Between its clamp and the first point where it enters the buffer side of a wall, a 0.3 mm platinum lead at up to 200 V must be insulated and kept from being snagged by fingers. With x along the frame, y across and z up from its feet, the lead leaves a potted cup through a 1.4 mm notch at x = 63.8, whose outer rim is at y = 6; it runs along the end wall's top at z = 108, turns over the edge of the broad wall at y = -28.5, and goes straight to a 1 mm hole at x = 46.5, z = 84, in the floor of a dish 11 wide and 1.5 deep. The tank wall is at y = -33, the buffer holds salts and 20% alcohol at up to 60 °C, and 3,000 leads are made a year.

A cut length of extruded FEP tube does this without tooling. FEP resists the buffer, insulates well and is slippery enough to thread over a soft wire by hand.

The bore is 0.5, which gives the wire 0.2 of play. The outside is 1.3, so the tube drops into the 1.4 notch. Its 0.4 wall sees only 200 / 0.4 = 500 V/mm.

The tube starts 2.2 inside the cup's rim, so that the potting surrounds its end. Epoxy does not bond to FEP, so this is a close fit and not a glued seal. It lies on the end wall's top, turns over the edge with a 2 mm bend, and turns inward at the hole with a second, so that its end stands on the dish's floor round the hole. On the broad face the tube's middle is at y = -29.35, and the dish's floor is at y = -27, so a tube that stopped 0.6 short of the hole's centre would leave about 2.7 of wire bare.

Beyond the second bend only 0.4 of tube is left, too little for the soft wire to hold it bent. This bend is therefore set in hot air, round a 2.7 mm pin, before the wire is threaded. The wire's designer is asked to draw the same 2 mm bend at the hole in place of one of 0.5, which makes the wire's path 0.6 shorter.

Its length is about 35.5 + 3.1 + 26.1 + 3.1 + 0.4 = 68. On the broad face its outside reaches y = -30, which leaves 3 to the tank.

The model, in FreeCAD:

```python
"""Anode sleeve."""

import math

import FreeCAD as App
import Part
from FreeCAD import Vector

END_X = 65
FACE_Y = 28.5
HEIGHT = 108
DISH_X = 46.5
DISH_DEPTH = 1.5
DISH_PITCH = 21
DISH_Z = [DISH_PITCH * row for row in (4, 3, 2, 1)]
PLUG_Y = 12.5
BOSS_D = 13
WASHER_T = 0.5
WIRE_D = 0.3
WIRE_Z = HEIGHT + WASHER_T + WIRE_D / 2
SLEEVE_D = 1.3
SLEEVE_R = 2
SLEEVE_BORE, SLEEVE_POTTED = 0.5, 2.2
LEAD_X = END_X - 1.2


def lead_corners(plug_y):
    """The sleeved lead: out of the cup, along the end wall's top, over the edge and across the face to the top dish."""
    y = -FACE_Y - SLEEVE_D / 2 - 0.2
    return [Vector(LEAD_X, plug_y - BOSS_D / 2 + SLEEVE_POTTED, WIRE_Z), Vector(LEAD_X, y, WIRE_Z), Vector(DISH_X, y, DISH_Z[0])]


def rounded_path(corners, radii):
    """Straights through the corners, joined by bends of these radii."""
    edges, start = [], corners[0]
    for before, at, after, r in zip(corners, corners[1:], corners[2:], radii):
        come, go = (at - before).normalize(), (after - at).normalize()
        half = come.getAngle(go) / 2
        back = r * math.tan(half)
        bend_start, bend_end = at - come * back, at + go * back
        middle = at + (go - come).normalize() * (r / math.cos(half) - r)
        edges += [Part.LineSegment(start, bend_start).toShape(), Part.Arc(bend_start, middle, bend_end).toShape()]
        start = bend_end
    return edges + [Part.LineSegment(start, corners[-1]).toShape()]


def lead_path(plug_y):
    cup, edge, dish = lead_corners(plug_y)
    floor = Vector(dish.x, DISH_DEPTH - FACE_Y, dish.z)  # the tube's end stands here, round the hole
    return rounded_path([cup, edge, dish, floor], [SLEEVE_R, SLEEVE_R])


def sweep_circle(edges, d):
    """A solid round rod of diameter d along the path."""
    start = edges[0].Vertexes[0].Point
    direction = edges[0].Vertexes[-1].Point - start
    profile = Part.Wire([Part.Circle(start, direction, d / 2).toShape()])
    return Part.Wire(edges).makePipeShell([profile], True, False)


edges = lead_path(PLUG_Y)
d = SLEEVE_D
bore = SLEEVE_BORE

result = sweep_circle(edges, d).cut(sweep_circle(edges, bore))
Part.show(result)
```
